A prosthetic knee and shin need a calf-shaped cover that protects them and fills a trouser leg.

Datum: the knee axis, x forward, z up.
- Frame inside: up to 72 mm wide, 66 mm at the knee, from x = -59 to 45.5 mm; with its top cap it reaches up to z = 28 mm, and it ends at z = -256 mm on a 34 mm tube.
- Grip: teardrop caps on both sides, 14.5 mm radius on the axis and 4 mm radius 23.5 mm ahead, from 31 to 37 mm off the middle. Their sides draw in by 0.2 mm up to 36.2 mm, then by a 0.8 mm chamfer; a disc of 12.5 mm radius stands on them to 38 mm.
- The thigh part needs 24 mm radius at the top and swings back by 110°.
- A hard front shield has 4 mm pegs at y = ±11, z = -47 and y = ±9, z = -248. Rigid closures peg on behind: a clip with 4 mm pegs at y = ±11, z = -143, and a strip with 3 mm pegs at y = ±16.4, z = -168, y = ±9.6, z = -232 and y = ±9.2, z = -266.
- The frame's charging port, 21 mm wide and 27 mm long, lies behind at x = -41, z = -181.5 and faces back and 24° down. It must stay within reach; the strip has a window for it.
- The clinic fits it round the assembled leg.
- It must cushion kneeling.
- Outside limit: 110 mm wide, 135 mm deep.
- Rain, knocks, -10 to 60 °C; 2,000 a year.

To go round a finished leg the cover has to spring open, so it is one injection-moulded piece of TPU, split down the back. The rigid closures bridge the split. Below z = -172 mm it widens to a gap of 27 mm, which leaves the charging port free and narrows to 12 mm at the foot. Above it a large rear opening leaves the thigh part free to swing.

The skin is 2.4 mm. Alone it would be floppy, so 1.6 mm ribs run round inside every 15 mm and reach 5.5 mm below the surface. Collars inside follow the teardrop caps with about 0.2 mm of play; their shape is there to stop the cover from turning or sliding down. If they ended level with the ribs, they would reach in only to 35.5 mm off the middle and overlap the caps by 1.5 mm, 0.8 mm of it chamfer, and a knock could spring them off. So they reach in to 34 mm: that doubles the overlap to 3 mm and still clears the frame's side, at 33 mm, by 1 mm.

Behind the kneecap a honeycomb of 7.5 mm pitch and 1.2 mm webs cushions kneeling. The front is recessed for the shield and open behind it. Its peg holes are 3.5 mm, so the soft wall grips the 4 mm pegs. The clip's holes are the same, and the strip's are 2.5 mm for its 3 mm pegs.

The outside is 98 mm wide and about 122 mm deep, within the limit.

The part in build123d (millimetres):

```python
"""Cover."""

import math
from bisect import bisect
from collections import namedtuple
from functools import cache
from itertools import accumulate
from build123d import *

BOTTOM = (Align.CENTER, Align.CENTER, Align.MIN)
COVER_ROWS = [(-277, -44, 34, 34, -5, 2.1, 2.1), (-240, -46, 35, 35, -6, 2.2, 2.1), (-204, -51, 37, 39, -10, 2.3, 2.1), (-168, -60, 41, 45, -16, 2.4, 2.1),
              (-136, -66, 44, 49, -20, 2.5, 2.1), (-112, -68, 46, 49, -20, 2.6, 2.1), (-78, -66, 48, 45, -12, 2.8, 2.2), (-44, -62, 51, 41, 0, 3.2, 2.5),
              (-22, -60, 56, 41, 5, 3.4, 3), (0, -60, 57, 41, 6, 3.5, 3.3), (15, -60, 56, 40.5, 6, 3.5, 3.3), (24, -57, 53, 38.5, 6, 3.5, 3.3), (29, -53, 48, 34, 6, 3.4, 3.2), (31, -46, 41, 28, 5, 3.2, 3)]
KNEECAP_ROWS = [(-290, -120, 75, 110, -30, 2, 2), (-120, -120, 62, 105, -30, 2, 2), (-60, -120, 52, 100, -30, 2, 2), (-36, -120, 52.5, 100, -30, 2, 2),
                (-10, -120, 53.5, 100, -30, 2, 2), (15, -120, 53, 100, -30, 2, 2), (45, -120, 50, 100, -30, 2, 2)]
COVER_OPENING = [(24, 33), (10, 29), (-4, 26), (-15, 18), (-20, 4), (-18, -12), (-12, -28), (-12, -42), (-23, -58), (-43.5, -82), (-60, -104), (-72, -119)]
SHIELD_EDGE = [(64, -41), (52, -41.5), (44, -42), (38, -43), (33, -48), (25, -60), (7, -87), (-4, -108), (-9, -130), (-7, -174), (-2, -216), (3, -238), (14, -248), (28, -252), (64, -255)]
SHIELD_RIM = [(64, -37), (46, -38), (35, -40), (21, -58), (3, -85), (-8, -107), (-13, -130), (-11, -174), (-6, -216), (0, -241), (12, -252), (28, -256), (64, -259)]
SHIELD_WINDOW = [(64, -52), (46, -53), (38, -57), (30, -68), (15, -92), (5, -112), (1, -132), (2, -174), (6, -214), (11, -233), (22, -241), (64, -244)]
CAP_R = 14.5
CAP_TIP_R = 4
CAP_TIP_X = 23.5
COVER_WALL, COVER_DEEP, RIB_T, RIB_ZS, LONG_RIB_BACK = 2.4, 5.5, 1.6, range(-268, -30, 15), 9
THROAT_W, THROAT_CORNER, THROAT_Z = 69, 26, -108  # the rear opening inside its rim
HEAD_ROOM_R, BOSS_R, BOSS_Y, BOSS_FADE = 24, 16, 44.5, 9
COLLAR_IN = 34  # off the middle: 3 over the axle caps, and 1 clear of the frame
SHIELD_SUNK = 0.9
SHIELD_T = 2
BORDER_W = 3
BORDER_SUNK = 0.5
SHIELD_PEGS = ((11, -47), (-11, -47), (9, -248), (-9, -248))
PEG_D = 3.5
REAR_SLIT, CLOSURE_T, CLIP_Z, CLIP_W, CLIP_H, CLIP_PEG_Y, CLIP_FINGER = 1, 2, -143, 32, 13, 11, 7
STRIP_EDGE = [(-163, 19), (-178, 19), (-220, 12.5), (-290, 11.5)]  # z, half width
STRIP_LEDGE, STRIP_PEGS = 5.5, ((9.6, -232), (-9.6, -232), (9.2, -266), (-9.2, -266), (16.4, -168), (-16.4, -168))
COMB_X, COMB_Z, COMB_PITCH, COMB_WEB, COMB_OVAL = 47.6, -3, 7.5, 1.2, (19, 23)


def eased(rows, count):
    """Rows at even steps, on curves that pass through the given ones and never overshoot them."""
    steps = [max(abs(v - u) for u, v in zip(a, b)) ** 0.75 for a, b in zip(rows, rows[1:])]
    rates = [[(v - u) / h for u, v in zip(a, b)] for a, b, h in zip(rows, rows[1:], steps)]
    slopes = [rates[0], *([2 * p * q / (p + q) if p * q > 0 else 0 for p, q in zip(a, b)] for a, b in zip(rates, rates[1:])), rates[-1]]
    out = []
    for i in range(count):
        s, k = i * sum(steps) / (count - 1), 0
        while k < len(steps) - 1 and s > steps[k]:
            s, k = s - steps[k], k + 1
        t, h = s / steps[k], steps[k]
        out.append([(1 + 2 * t) * (1 - t) ** 2 * a + t * (1 - t) ** 2 * h * p + t * t * (3 - 2 * t) * b + t * t * (t - 1) * h * q
                    for a, b, p, q in zip(rows[k], rows[k + 1], slopes[k], slopes[k + 1])])
    return out


def oval(z, back, front, half, mid, n_back, n_front, count=16):
    """A level section, widest at x = mid. n is how full it is: 2 an ellipse, 5 nearly square."""
    fine = []
    for k in range(241):
        c, s = math.cos(k * math.pi / 240), abs(math.sin(k * math.pi / 240)) * (k < 240)
        end, n = (front, n_front) if c > 0 else (back, n_back)
        r = (abs(c) ** n + s ** n) ** (-1 / n)
        fine.append((mid + (end - mid) * r * abs(c), half * r * s))
    run = [0, *accumulate(math.dist(a, b) for a, b in zip(fine, fine[1:]))]
    side = []
    for k in range(1, count):
        i = bisect(run, s := run[-1] * k / count) - 1
        side.append([a + (b - a) * (s - run[i]) / (run[i + 1] - run[i]) for a, b in zip(fine[i], fine[i + 1])])
    return [Vector(x, y, z) for x, y in [fine[-1], *((x, -y) for x, y in side[::-1]), fine[0], *side]]


def loop(points):
    return Edge.make_spline(points, periodic=True, parameters=list(range(len(points) + 1)))


def sculpt(rings, inset=0.0, closed=(False, False)):
    """A loft through rings that rise along z, moved inward by inset. A closed end moves with the skin; an open one runs past it."""
    moved = []
    for i, ring in enumerate(rings):
        below, above, row = rings[max(i - 1, 0)], rings[min(i + 1, len(rings) - 1)], []
        for j, p in enumerate(ring):
            q = p - (ring[(j + 1) % len(ring)] - ring[j - 1]).cross(above[j] - below[j]).normalized() * inset
            if i in (0, len(rings) - 1):
                q = Vector(q.X, q.Y, p.Z + (-1 if i else 1) * (inset if closed[i > 0] else -abs(inset) / 3))
            row.append(q)
        moved.append(row)
    return Solid.make_loft([Wire([loop(row)]) for row in moved])


def side_cut(curve, corners, half=70):
    """A cut right across the leg: a curve in the side view, closed by straight lines."""
    with BuildSketch(Plane.XZ) as view:
        with BuildLine():
            Spline(*curve)
            Polyline(curve[-1], *corners, curve[0])
        make_face()
    return Solid.extrude(view.sketch.face().moved(Pos(0, half, 0)), (0, -2 * half, 0))


@cache
def cover_skin(inset=0.0):
    shin = sculpt([oval(*row) for row in eased(COVER_ROWS, 34)], inset, (False, True))
    return shin.intersect(sculpt([oval(*row) for row in eased(KNEECAP_ROWS, 12)], inset)).solid()


Chamfered = namedtuple("Chamfered", "r z size")
Arc = namedtuple("Arc", "r z radius")  # reached on an arc; a positive radius bulges to the right of the way


def resolved(profile):
    """A turned profile as (r, z, radius) points, with its chamfers drawn out."""
    out = []
    for k, p in enumerate(profile):
        if isinstance(p, Chamfered):
            for q in (profile[k - 1], profile[(k + 1) % len(profile)]):
                share = p.size / math.dist(p[:2], q[:2])
                out.append((p.r + (q[0] - p.r) * share, p.z + (q[1] - p.z) * share, 0))
        else:
            out.append((*p[:2], p.radius if isinstance(p, Arc) else 0))
    return out


def half_section(profile, plane=Plane.XZ):
    points = resolved(profile)
    with BuildSketch(plane) as section:
        with BuildLine():
            for a, b in zip(points, points[1:] + points[:1]):
                if b[2]:
                    RadiusArc(a[:2], b[:2], -b[2])
                else:
                    Line(a[:2], b[:2])
        make_face()
    return section.sketch


def teardrop(plane, grow=0.0, radius=CAP_R, tip=CAP_TIP_R, reach=CAP_TIP_X):
    s = (radius - tip) / reach
    c, big, small = math.sqrt(1 - s * s), radius + grow, tip + grow
    with BuildSketch(plane) as drop:
        with BuildLine():
            ThreePointArc((big * s, big * c), (-big, 0), (big * s, -big * c))
            Line((big * s, -big * c), (reach + small * s, -small * c))
            ThreePointArc((reach + small * s, -small * c), (reach + small, 0), (reach + small * s, small * c))
            Line((reach + small * s, small * c), (big * s, big * c))
        make_face()
    return drop.sketch


def flank(side, y, x=0.0, z=0.0):
    """A plane on the left (1) or right (-1) of the middle that looks outward, its x forward."""
    return Plane((x, side * y, z), (1, 0, 0), (0, side, 0))


def bore(plane, d, depth, point=False, over=0.0):
    """A hole that goes into a plane, with a flat floor or a drill's point."""
    tip = d / 2 / math.tan(math.radians(59)) * point
    return Solid.revolve(half_section([(0, over), (0, -depth - tip), (d / 2, -depth), (d / 2, over)]).face(), 360, Axis.Z).moved(plane.location)


def rear_prism(edge, corner, grow=0.0):
    """What lies behind the knee within an outline of (z, half width) rows."""
    rows = [(edge[0][0] + grow, edge[0][1] + grow), *((z, h + grow) for z, h in edge[1:-1]), (edge[-1][0] - grow, edge[-1][1] + grow)]
    with BuildSketch(Plane.YZ.offset(-90)) as view:
        Polygon(*((-h, z) for z, h in rows), *((h, z) for z, h in rows[::-1]), align=None)
        fillet(view.vertices(), corner + grow)
    return Solid.extrude(view.sketch.face(), (70, 0, 0))


def shield_field(curve=SHIELD_EDGE, inward=0.0):
    return side_cut([(x + inward, z) if 3 < k < len(curve) - 4 else (x, z - inward * (1 if k < 4 else -1)) for k, (x, z) in enumerate(curve)], [(80, curve[-1][1]), (80, curve[0][1])])


def clip_field(grow=0.0, finger=0.0):
    """finger lengthens it to the left, where the clip is lifted."""
    half = (CLIP_W + finger) / 2
    return rear_prism([(CLIP_Z + CLIP_H / 2, half), (CLIP_Z - CLIP_H / 2, half)], 1.5, grow).moved(Pos(0, finger / 2, 0))


def pegs(places, side, d):
    """Rods along x through the front (1) or the back (-1) of the cover."""
    return [bore(Plane((side * 80, y, z), z_dir=(side, 0, 0)), d, 60) for y, z in places]


CLIP_PEGS = (CLIP_PEG_Y, CLIP_Z), (-CLIP_PEG_Y, CLIP_Z)


def cover_outside(full=0.0):
    with BuildPart() as outside:
        add(cover_skin(-full))
        for side in (1, -1):  # bosses over the axle caps, fading toward the front
            with BuildPart(mode=Mode.PRIVATE) as boss:
                loft([teardrop(flank(side, y), grow, BOSS_R, 11, 22).face() for y, grow in ((37, 3), (BOSS_Y + 3, -3))], ruled=True)
                split(bisect_by=Plane((-4, side * BOSS_Y, 0), z_dir=Vector(0, -side, 0).rotate(Axis.Z, -side * BOSS_FADE)))
            add(boss.part)
            with Locations(flank(side, BOSS_Y - 1.3)):
                Cone(2.2, 4.4, 2.5, align=BOTTOM, mode=Mode.SUBTRACT)
        add(shield_field().cut(cover_skin(SHIELD_SUNK + SHIELD_T - full)), mode=Mode.SUBTRACT)
        add(shield_field(inward=-BORDER_W).cut(cover_skin(BORDER_SUNK - full)), mode=Mode.SUBTRACT)
        add(Compound([clip_field(finger=CLIP_FINGER), rear_prism(STRIP_EDGE, 5)]).cut(cover_skin(CLOSURE_T)), mode=Mode.SUBTRACT)
        add([shield_field(SHIELD_WINDOW), side_cut(COVER_OPENING, [(-90, COVER_OPENING[-1][1]), (-90, 40), (COVER_OPENING[0][0], 40)])], mode=Mode.SUBTRACT)
        add(rear_prism([(-172, 13.5), *((z, h - STRIP_LEDGE) for z, h in STRIP_EDGE[2:])], 4), mode=Mode.SUBTRACT)
        with Locations((-40, 0, -100)):
            Box(40, REAR_SLIT, 80, align=(Align.MAX, Align.CENTER, Align.MAX), mode=Mode.SUBTRACT)
        with BuildSketch(Plane.XY.offset(10)):  # room for the knee head
            with Locations((-30, 0)):
                SlotCenterToCenter(60, 2 * HEAD_ROOM_R)
        extrude(amount=30, mode=Mode.SUBTRACT)
        add([*pegs(SHIELD_PEGS, 1, PEG_D), *pegs(CLIP_PEGS, -1, PEG_D), *pegs(STRIP_PEGS, -1, PEG_D - 1)], mode=Mode.SUBTRACT)
    return outside.part


def cover_rim(full=0.0):
    """The edge of the rear opening turns inward, as far as the frame."""
    curve = Edge.make_spline([Vector(point) for point in COVER_OPENING])
    edge = [curve @ (k / 20) + (curve % (k / 20)).rotate(Axis.Z, 90) * COVER_WALL for k in range(21)]
    with BuildPart() as rim:
        with BuildSketch(Plane.XZ):
            Polygon(*edge, (-90, edge[-1].Y), (-90, 40), (edge[0].X, 40), align=None)
        extrude(amount=60, both=True)
        with BuildSketch(Plane.YZ):
            with Locations((0, THROAT_Z + 100)):
                RectangleRounded(THROAT_W - 2 * full, 200 - 2 * full, THROAT_CORNER)
        extrude(amount=100, both=True, mode=Mode.SUBTRACT)
    return rim.part


def cover_room(full=0.0):
    with BuildPart() as ribs:
        with Locations(*((0, 0, z) for z in RIB_ZS)):
            Box(200, 120, RIB_T)
        with BuildSketch(Plane.XZ):  # a rib down each side, behind the shield's rim
            line = [(x - LONG_RIB_BACK, z) for x, z in SHIELD_RIM[3:10]]
            Polygon(*line, *((x + RIB_T, z) for x, z in line[::-1]), align=None)
        extrude(amount=60, both=True)
        add([shield_field(SHIELD_RIM), clip_field(4, CLIP_FINGER), rear_prism(STRIP_EDGE, 5, 3)])
        add(cover_skin(COVER_DEEP + full), mode=Mode.SUBTRACT)
        for side in (1, -1):  # collars that hold it on the axle caps; they reach further in than the ribs
            with BuildPart(mode=Mode.PRIVATE) as collar:
                extrude(teardrop(flank(side, COLLAR_IN - full), 2.5), amount=30)
                extrude(teardrop(flank(side, COLLAR_IN - full), 0.05), amount=30, mode=Mode.SUBTRACT)
            add(collar.part)
    with BuildPart() as room:
        add(cover_skin(COVER_WALL))
        add(cover_rim(full), mode=Mode.SUBTRACT)
        add(ribs.part, mode=Mode.SUBTRACT)
        with BuildSketch(Plane.YZ.offset(COMB_X)) as comb:  # honeycomb behind the kneecap
            with Locations((0, COMB_Z)):
                Ellipse(*(half - COMB_WEB for half in COMB_OVAL))
                with HexLocations(COMB_PITCH / 2, 7, 7):
                    RegularPolygon((COMB_PITCH - COMB_WEB) / 2, 6, major_radius=False, mode=Mode.SUBTRACT)
            with BuildSketch(mode=Mode.PRIVATE) as border:
                Ellipse(*COMB_OVAL)
                Ellipse(*(half - COMB_WEB - 0.1 for half in COMB_OVAL), mode=Mode.SUBTRACT)
            with Locations((0, COMB_Z)):
                add(border.sketch)
        extrude(amount=10, mode=Mode.SUBTRACT)
    return room.part


with BuildPart() as cover:
    add(cover_outside())
    add(cover_room(), mode=Mode.SUBTRACT)

result = cover.part
```
